To keep a robot's wrist level, two rods meet at a crank that turns freely on the elbow's axis. This is the crank's main plate. Seen from the side, with the elbow as datum, one rod's 16 mm pin is 115 mm behind and 78 above, the other 115 ahead and 108 above. A bearing hub, 90 mm in outside diameter, is welded in at the datum. A 20 mm arched rib is welded to the plate's outer face from pin to pin, and each pin passes through both. The rods run on the inner side, their middle 15.5 mm from the plate's face. Each rod pushes or pulls with up to 9 kN, reversing at every stroke. Keep within 200 mm of the elbow. The plant is dusty; production is 60 a year.

Because the hub turns freely, the moment doesn't end there. It passes from one pin to the other, over the top of the hub. That is where the plate needs depth.

The outline is a taut belt round four circles: 60 mm radius at the hub, 28 at each pin and 52 at a point 100 mm above the elbow. It leaves 107 mm of steel above the hub's hole. A rod force of 9 kN acting 115 mm away bends that section at 36 MPa in 15 mm plate, low enough for a load that reverses.

At the pins, 9 kN on 16 × 15 mm would press with 38 MPa if it were spread evenly. But the rod pulls beside the plate and tilts the pin: in the plate alone, the hole's edge would see 383 MPa, above the yield of S355. With the rib the hole is 35 mm long, and its edge sees 9000 / (16 × 35) × (1 + 6 × 33 / 35) = 107 MPa, which it can bear. So the plate mustn't be used without its rib. The hub's hole is 90.4 mm, to let the hub settle in the jig before welding. S355 plate is laser-cut, and the pin holes are drilled in a jig to hold the rods' geometry.

The part in build123d (millimetres):

```python
"""Crank plate."""

import math
from build123d import *

CUT = Mode.SUBTRACT


def polar(radius, degrees):
    return radius * math.cos(math.radians(degrees)), radius * math.sin(math.radians(degrees))


LOWER_THROW, UPPER_THROW = (115, 78), (-115, 108)  # the rods' pins, from the elbow: x runs backward, y up
HUB_D = 90
CRANK_T = 15


def belted(circles):
    """The outline that a belt takes round circles (x, y, r), listed anticlockwise; r = 0 is a corner."""
    normals = [math.degrees(math.atan2(b[1] - a[1], b[0] - a[0]) - math.acos((a[2] - b[2]) / math.dist(a[:2], b[:2])))
               for a, b in zip(circles, circles[1:] + circles[:1])]
    rim = lambda c, angle: Vector(c[:2]) + Vector(polar(c[2], angle))
    with BuildSketch() as s:
        with BuildLine():
            for k, c in enumerate(circles):
                come, go = normals[k - 1], normals[k]
                if c[2]:
                    ThreePointArc(rim(c, come), rim(c, come + (go - come) % 360 / 2), rim(c, go))
                Line(rim(c, go), rim(circles[(k + 1) % len(circles)], go))
        make_face()
    face = s.sketch.face()
    return face if face.normal_at().Z > 0 else -face


def pierce(points, diameter):
    """Round holes in the sketch that is being drawn."""
    with Locations(*points):
        Circle(diameter / 2, mode=CUT)


with BuildPart() as p:
    with BuildSketch():
        add(belted([(0, 0, 60), (*LOWER_THROW, 28), (0, 100, 52), (*UPPER_THROW, 28)]))
        Circle(HUB_D / 2 + 0.2, mode=CUT)
        pierce([LOWER_THROW, UPPER_THROW], 16)
    extrude(amount=CRANK_T)

result = p.part
```
